A drone's high-pressure pump needs a base between its crankcase and four rubber buffers. The pump's plastic shroud is fixed to the same base.

Positions are from the middle of the pump's four screws, in mm:

- pump: M5 screws from below at (±29, ±36)
- buffers: M5 threads at (1, −82), (1, 78), (98, −82) and (98, 78), with screws from above
- shroud: M3 screws from above at (−120, −43), (−120, 37) and (23, 68)
- the pump motor's spinning rotor covers x = 53 to 100, y = ±56, and its lowest point is only 3 mm above the base's top face

Pump and fittings weigh about 4 kg and see 3 g in a hard landing. The base gets wet. 100 a year.

All fixing points lie in one plane, so a flat sheet does the job with no bends. At 100 a year it is cut by laser from 3 mm 5052 aluminium, which stands water well, then tapped, tumbled and anodised.

The outline reaches only where there is something to hold. Two arms run out to the far buffers. Between them the edge steps back to x = 45, with the arms' inner edges starting at y = −62 and 60. The rotor then has none of the plate beneath it, and a stone cannot be trapped in a 3 mm gap there.

Pump and buffer holes are 5.5 mm clearance holes, since their threads are in the neighbours. The shroud's three holes are tapped M3 in the sheet, so its screws need no nuts underneath.

Two windows, 58 × 88 mm and 34 × 56 mm, lie inside the fixing points and save about 55 g. Their corners are rounded to 8 mm to avoid starting cracks under the pump's vibration.

The part in CadQuery (millimetres):

```python
"""Pump plate. The middle of the pump's four screws is at x = 67, y = -122; the underside is at z = 0, and the pump stands on the top face."""

import cadquery as cq

RAIL_X = (68, 165)
BUFFER_Y = (-204, -44)
PLATE_T = 3
PUMP_Y = -122
PUMP_BOLTS = [(x, PUMP_Y + y) for x in (38, 96) for y in (-36, 36)]
SHROUD_BOLTS = [(-53, -165), (-53, -85), (90, -54)]
CLEAR = {3: 3.4, 4: 4.5, 5: 5.5, 6: 6.6, 8: 9}


def block(x0, x1, y0, y1, z0, z1, r):
    return (
        cq.Workplane("XY", origin=(x0, y0, z0))
        .box(x1 - x0, y1 - y0, z1 - z0, centered=False)
        .edges("|Z")
        .fillet(r)
    )


# x, y and corner radius
outline = [(-60, -187, 6), (52, -187, 6), (56, -215, 4), (177, -215, 6), (177, -193, 4), (112, -184, 8), (112, -62, 8), (177, -55, 4), (177, -33, 6), (56, -33, 4), (52, -56, 6), (-60, -56, 6)]

part = cq.Workplane("XY").polyline([p[:2] for p in outline]).close().extrude(PLATE_T)
for x, y, r in outline:
    part = part.edges("|Z").edges(cq.selectors.NearestToPointSelector((x, y, PLATE_T / 2))).fillet(r)

part = part.cut(block(-34, 24, -166, -78, 0, PLATE_T, 8))
part = part.cut(block(50, 84, -150, -94, 0, PLATE_T, 8))

part = (
    part.faces(">Z")
    .workplane(origin=(0, 0, PLATE_T))
    .pushPoints([(x, y) for x in RAIL_X for y in BUFFER_Y] + PUMP_BOLTS)
    .hole(CLEAR[5])
)
part = part.faces(">Z").workplane(origin=(0, 0, PLATE_T)).pushPoints(SHROUD_BOLTS).hole(3)

result = part
```
